Design the box on a patrol robot's front that presents its docking gear. Datum: the flat front cover, 700 mm wide; x forward, z above ground.

- Contact block, 210 x 62 mm: its back at x 90.5, z 318; screws at y ±99. Terminals behind it fill 130 x 46 mm.
- Two M18 sensors: y ±205, z 356, facing forward.
- Two infrared strips: y ±280, z 335. Window 24 x 84 mm, body 36 x 84 mm behind it.
- Scanner, 52 mm square: on top at z 408, x 39.5; M3 screws at y ±20, lead between them.
- Two 30 mm bumper tubes rise from below to z 380 at x 12.5, y ±155. They stand partly in an opening in the cover, 580 mm wide, which reaches from the cover's lower edge at z 312 up to z 396.
- Tyres, 400 mm across: axle at x -211.5, z 200; inner faces at y ±307. Keep 25 mm away.

The fittings weigh 1.2 kg; bumps reach 3 g. Rain and spray. 200 a year.

Light fittings and a flat face call for thin sheet: 1.5 mm 5052, laser-cut, folded along three edges and welded to the cover. The top folds back 90° as the scanner's shelf. The cheeks fold back 66°, so the box widens from about 610 mm at its face to 690 mm at the cover. The bottom stays open, because the bumper tubes come up through it.

The cheeks' rear lower corners come nearest to the tyres. They are cut off at a slant from z 288 down, which leaves about 29 mm. Further forward the cheeks hang to z 232.

The face has a 160 x 52 mm opening for the terminals, 4.8 mm holes for the block's screws and 18.5 mm holes for the sensors. The strips are bonded behind slots of 26 x 86 mm, from z 292 to 378, so 5 mm of their bodies overlaps at each side. The adhesive also fills the 1 mm left round each window. Slots of 122 mm would leave about 20 mm open at each end, and let rain and spray straight in through the face.

The part in OpenSCAD (millimetres):

```openscad
// Nose. Here forward is -x, and the origin lies on the floor midway between the axles: the cover's face is at x = -496.5.

$fn = 96;
eps = 0.01;

skin = 1.5;
front_x = -496.5;
sonar_d = 18.5;  // for an M18 x 1 barrel
nose_x = -587;
nose_y = 305;
nose_back_y = 345;
nose_z = [260, 408];
nose_sonars = [[-205, 356], [205, 356]];
strip_y = 280;
strip_z = 335;
contact_z = 318;
block_screw_y = 99;
dock_scanner_x = -536;

low = nose_z[0];
high = nose_z[1];
depth = front_x - nose_x;
flare = atan2(depth, nose_back_y - nose_y);
setback = 2 * skin * tan(flare / 2);
y = nose_y - setback;
top = high - 2 * skin;
wing = depth / sin(flare) - setback - skin / tan(flare) - 0.2;
h = high - low - 4;

// The arc that rounds corner p between a and b, on a clockwise outline.
function fillet(a, p, b, r, n = 24) =
    let (
        u = (a - p) / norm(a - p),
        v = (b - p) / norm(b - p),
        half = acos(u * v) / 2,
        m = (u + v) / norm(u + v),
        c = p + m * r / sin(half),
        mid = atan2(-m[1], -m[0])
    )
    [for (i = [0:n])
        let (q = mid + (90 - half) * (1 - 2 * i / n))
        c + r * [cos(q), sin(q)]];

side = concat(
    [[0, 0], [0, wing], [h - 28, wing], [h, 76]],
    fillet([h, 76], [h + 28, 56], [h + 24, 40], 4),
    [[h + 24, 40], [h, 5], [h, 0]]
);

// Stands a drawing on the inside of the face: u = -y, v = z, and its height goes forward.
module front() {
    translate([nose_x + skin, 0, 0]) rotate([90, 0, -90]) children();
}

module window(width, height, r) {
    translate([0, 0, -eps])
        linear_extrude(skin + 2 * eps)
            offset(r) square([width - 2 * r, height - 2 * r], center = true);
}

module drill(d) {
    translate([0, 0, -eps]) cylinder(d = d, h = skin + 2 * eps);
}

// A bend and its flange on the edge of a sheet; the edge runs along x from the origin, and the sheet lies on its -y side.
// The flange is an outline with u along the edge and v from the end of the bend.
module fold(width, angle, t, flange, n = 32) {
    r = t;
    ahead = eps * [cos(angle), -sin(angle)];
    function arc(radius, i) = [radius * sin(angle * i / n), radius * cos(angle * i / n) - r];

    rotate([90, 0, 90])
        linear_extrude(width)
            polygon(concat(
                [[-eps, 0], [-eps, t]],
                [for (i = [0:n]) arc(r + t, i)],
                [arc(r + t, n) + ahead, arc(r, n) + ahead],
                [for (i = [n:-1:0]) arc(r, i)]
            ));
    translate([0, 0, -r]) rotate([-angle, 0, 0]) translate([0, 0, r])
        linear_extrude(t) polygon(flange);
}

module sheet() {
    translate([-y, low, 0]) cube([2 * y, top - low, skin]);
    translate([1 - y, top, 0])
        fold(2 * y - 2, 90, skin, [
            [0, 0], [2 * y - 2, 0], [2 * y - 2, 2], [2 * y + 4, 5],
            [y - 1 + nose_back_y, depth - 2 * skin],
            [y - 1 - nose_back_y, depth - 2 * skin],
            [-6, 5], [0, 2]
        ]);
    for (m = [0, 1])
        mirror([m, 0, 0])
            translate([y, low + h, 0]) rotate([0, 0, -90])
                fold(h, flare, skin, side);
}

difference() {
    front() sheet();

    front() {
        for (p = nose_sonars)
            translate(p) drill(sonar_d);
        for (u = [-strip_y, strip_y])
            translate([u, strip_z]) window(26, 86, 2);  // 1 round the window, filled by the adhesive
        translate([0, contact_z]) window(160, 52, 5);  // clears the contacts' terminals
        for (u = [-block_screw_y, block_screw_y])
            translate([u, contact_z]) drill(4.8);
    }

    translate([dock_scanner_x, 0, high - skin]) {
        for (v = [-20, 20])
            translate([0, v, 0]) drill(3.4);
        drill(12);
    }
}
```
